Design the shelf that one swivel castor of a 5.2 t driverless carrier hangs from. Datum is the castor's swivel axis, at the top of its plate.

The castor's plate is 200 × 160 mm, with four M16 threads, 20 mm deep, at x ±80, y ±60. Its wheels trail 55 mm and may point anywhere. Standing load is 11 kN; allow 20 kN for braking over a floor joint.

Two upright chassis walls of 12 mm steel can carry the shelf, one with its face at x -188, the other at x +195. Cables come down beside the second wall: beyond x 150, keep everything outside y ±75 free. The castor is bolted from above. We build 30 vehicles a year.

The shelf is a short bridge, 383 mm from wall to wall. The worst case has the wheels trailing 55 mm toward the far wall, which then carries 20 × 243/383 = 12.7 kN. At the bolt line, 115 mm from that wall, the moment is 1.46 kN·m.

I make it 220 mm wide and 25 mm thick. Less two holes of 17.5 mm, the section there has 19,300 mm³, so it sees 76 MPa. S355 takes that with a wide margin, and welds straight to both walls.

From x 105 to 145 the plate narrows to 140 mm, which leaves the cables their way down. The moment has fallen by then, and the stress at the narrow part is about 44 MPa. R20 corners ease the change of width. A flat laser-cut blank is enough; the four holes are drilled in a jig.

CAD program (CadQuery, mm):

```python
"""Castor shelf."""

import cadquery as cq

WALL = 12
END_X = 705
CROSS_X = (-135, 310)
CASTOR_X = 510
CASTOR_HOLES = (160, 120)
SHELF_T, SHELF_W, SHELF_TIP = 25, 220, 140
CLEAR = {3: 3.4, 4: 4.5, 5: 5.5, 6: 6.6, 8: 9, 10: 11, 12: 13.5, 16: 17.5, 20: 22}


def shelf_outline():
    """From the cross wall to the end wall, where it narrows to pass the corner's leads."""
    start, end = CROSS_X[1] + WALL - CASTOR_X, END_X - CASTOR_X
    half = [(start, SHELF_W / 2), (105, SHELF_W / 2), (145, SHELF_TIP / 2), (end, SHELF_TIP / 2)]
    return cq.Workplane("XY").polyline(half + [(x, -y) for x, y in half[::-1]]).close()


result = (
    shelf_outline()
    .extrude(SHELF_T)
    .edges("|Z")
    .filter(lambda e: 100 < e.Center().x < 150)
    .fillet(20)
    .faces(">Z")
    .workplane(origin=(0, 0, 0))
    .rarray(*CASTOR_HOLES, 2, 2)
    .hole(CLEAR[16])
)
```
